- Seals a servo's lead where it leaves the case and holds it against tugs.
- Datum: the lead's axis at the case's end face, y outward, z up.
- Lead: three cores side by side, 1.5 mm each at 1.5 mm pitch, joined by thin webs.
- Opening: a notch in the cover's 1.45 mm wall, 6.4 mm wide at the top and slightly tapered, from z = -1.6 up to the seam at z = 1.6, where a 0.5 mm metal rim and the case's rubber seal close it.
- Inside: a pocket 8.4 mm wide, from z = -3 to a board at z = 2.8.
- Outside: free space 9 mm wide and 6 mm long.
- The cover slides over it from below, with the lead already soldered.
- IP66, hosed. 60,000 a year.

The part has to seal twice, on the cores and in the notch, and both seals come from squeeze. Nitrile is pressed in a mould with a side core for the three holes.

The holes are 1.3 mm for 1.5 mm cores, with a slit for the webs. The neck is 6.7 x 3.5 mm, 0.15 mm over the notch on each side, so closing the cover compresses it all round. It is 1.55 mm long, 0.1 mm more than the wall, which lets the cover slide on.

A flange on each side, 8 mm wide and 1.2 mm thick, stops it moving in or out. The inner one is 5.8 mm high and fills the pocket up to the board. The outer one is 4.8 mm high and laps over the seam. Beyond it a slightly tapered sleeve runs to 5 mm from the case, so the lead bends over rubber and not over the cover's edge.

CAD program (build123d, mm):

```python
"""Grommet. About the lead's axis y, with the case's end face at y = 0."""

from build123d import *

CASE_L = 40
LOWER_JOINT = 7
DRAFT = 0.75
BORE_L = 37.2
SPIGOT_H = 1.2
SUMP_Z = 2.4
FLOAT = 0.05
SEAT_PLAY = 0.1
BOARD_Z = LOWER_JOINT + SPIGOT_H
WIRE_D, LEAD_Z = 1.5, 5.4
GRIP_D = 1.3  # the grommet's holes squeeze each core
NECK_W, NECK_H, NECK_SQUEEZE = 6.4, 3.2, 0.15  # grommet
FLANGE_W, FLANGE_T, FLANGE_H, SLEEVE_END_Y = 8, 1.2, 4.8, 25


def lead_section():
    with BuildSketch() as section:
        with GridLocations(WIRE_D, 0, 3, 1):
            Circle(GRIP_D / 2)
        Rectangle(2 * WIRE_D, WIRE_D / 4)  # takes the webs between the cores
    return section.sketch


wall, top = (CASE_L - BORE_L) / 2 + FLOAT + SEAT_PLAY, LOWER_JOINT - LEAD_Z
with BuildPart() as grommet:
    with BuildSketch(Plane.XZ):
        Rectangle(NECK_W + 2 * NECK_SQUEEZE, NECK_H + 2 * NECK_SQUEEZE)
    extrude(amount=wall)
    with BuildSketch(Plane.XZ.offset(wall)), Locations((0, (SUMP_Z + BOARD_Z) / 2 - LEAD_Z)):
        RectangleRounded(FLANGE_W, BOARD_Z - SUMP_Z, FLANGE_T / 2)
    extrude(amount=FLANGE_T)
    with BuildSketch(Plane.XZ):
        RectangleRounded(FLANGE_W, FLANGE_H, FLANGE_T)
    extrude(amount=-FLANGE_T)
    with BuildSketch(Plane.XZ.offset(-FLANGE_T)):
        RectangleRounded(NECK_W + 2 * NECK_SQUEEZE, 2 * (top + NECK_SQUEEZE), FLANGE_T)
    extrude(amount=CASE_L / 2 + FLANGE_T - SLEEVE_END_Y, taper=2 * DRAFT)
    extrude(Plane.XZ * lead_section(), SLEEVE_END_Y, both=True, mode=Mode.SUBTRACT)

result = grommet.part
```
